Each brake caliper floats up and down on two of these, which hang from a flat bracket. Datum is the bracket's underside. The bracket is 12.7 mm thick, with a 13.5 mm hole on each post's axis.

The caliper's body is 75 mm tall around the post. At rest its underside must lie 80 mm below the bracket, and it must slide upward freely from there. Its bores can be reamed to suit, up to 25 mm. The brake disc turns 95 mm below the bracket.

The caliper is also the joint's end stop. We estimate a sideways blow of 11 kN, 115 mm below the bracket, shared by the two posts. Dust is about, and nobody will grease it. Three calipers a machine make 240 posts a year.

The blow decides this part, not the caliper's weight. Each post takes 5.5 kN at 115 mm, or 632 Nm at the bracket, where a threaded hole weakens it.

At 24 mm across with an M12 thread, the section modulus is about 1,270 mm³ and the stress about 500 MPa. At 20 mm it would be 925 MPa. So the post is 24 mm, turned from quenched and tempered 42CrMo4; plain structural steel would bend.

The shank measures 23.94 mm, which leaves 0.06 mm of play in a 24 mm bore. It is 80 mm long, and a 28 mm head below it, 3 mm thick, carries the resting caliper. The head ends 83 mm down, 12 mm above the disc.

One M12 screw draws the flat top hard against the bracket; the blow levers on it with 632 / 0.0115 = 55 kN, or 650 MPa in its thread, so it must be class 10.9. The thread is 20 mm deep, and thread lock keeps the screw from working loose. Head and shank are turned in one piece, so nothing can drop onto the disc.

The post is round, and with its shank inside the caliper only friction would keep it from turning with the screw. Drawn to 50 kN, the screw's thread drags it round with about 50 Nm. So the underside of its head has a slot 8.5 mm wide and 2 mm deep, right across, for a bar 8 mm wide and 10 mm high that is put in above the disc. The bar runs through the slots of both posts, so that each holds the other. It is bent with about 470 MPa, which bright C45 key steel bears; a bar 5 mm wide would see 1,200 MPa. Over the slot 1 mm of the head's rim is left, which is enough for the caliper's weight.

The model, in CadQuery:

```python
"""Guide post."""

import cadquery as cq

PITCH = {4: 0.7, 5: 0.8, 6: 1, 8: 1.25, 10: 1.5, 12: 1.75, 14: 2, 16: 2, 20: 2.5, 24: 3}
POINT = 0.3  # height of a drill's point, in diameters
RUN_OUT = 2.5  # pitches drilled under a blind thread
YOKE_HEEL = (-25, 80)
GUIDE_D = 24
GUIDE_PLAY = 0.06
GUIDE_HEAD = (28, 3)
GUIDE_THREAD = 20
GUIDE_SCREW = 12
GUIDE_SLOT = (8.5, 2)  # wide, deep; for an 8 mm bar that holds the post while its screw is turned
EDGE = 0.5


def tapped(d, depth):
    """Blind threads, with the core hole and the drill's point under them."""
    core, drilled = round(d - PITCH[d] + 0.01, 1), depth + RUN_OUT * PITCH[d]
    return (
        cq.Workplane("XZ")
        .polyline([
            (0, 0),
            (d / 2, 0),
            (d / 2, -depth),
            (core / 2, -depth),
            (core / 2, -drilled),
            (0, -drilled - POINT * core),
        ])
        .close()
        .revolve(360, (0, 0), (0, 1))
    )


def make_guide_post():
    """It hangs from the caliper's bracket, and the yoke rests on its head."""
    bottom = -YOKE_HEEL[1] - GUIDE_HEAD[1]
    head = (
        cq.Workplane("XY", origin=(0, 0, bottom))
        .circle(GUIDE_HEAD[0] / 2)
        .extrude(GUIDE_HEAD[1])
        .faces("|Z")
        .edges()
        .chamfer(EDGE)
    )
    post = (
        cq.Workplane("XY", origin=(0, 0, -YOKE_HEEL[1]))
        .circle((GUIDE_D - GUIDE_PLAY) / 2)
        .extrude(YOKE_HEEL[1])
        .faces(">Z")
        .edges()
        .chamfer(EDGE)
    )
    slot = cq.Workplane("XY", origin=(0, 0, bottom)).box(GUIDE_SLOT[0], 2 * GUIDE_HEAD[0], 2 * GUIDE_SLOT[1])
    return head.union(post).cut(tapped(GUIDE_SCREW, GUIDE_THREAD)).cut(slot)


result = make_guide_post()
```
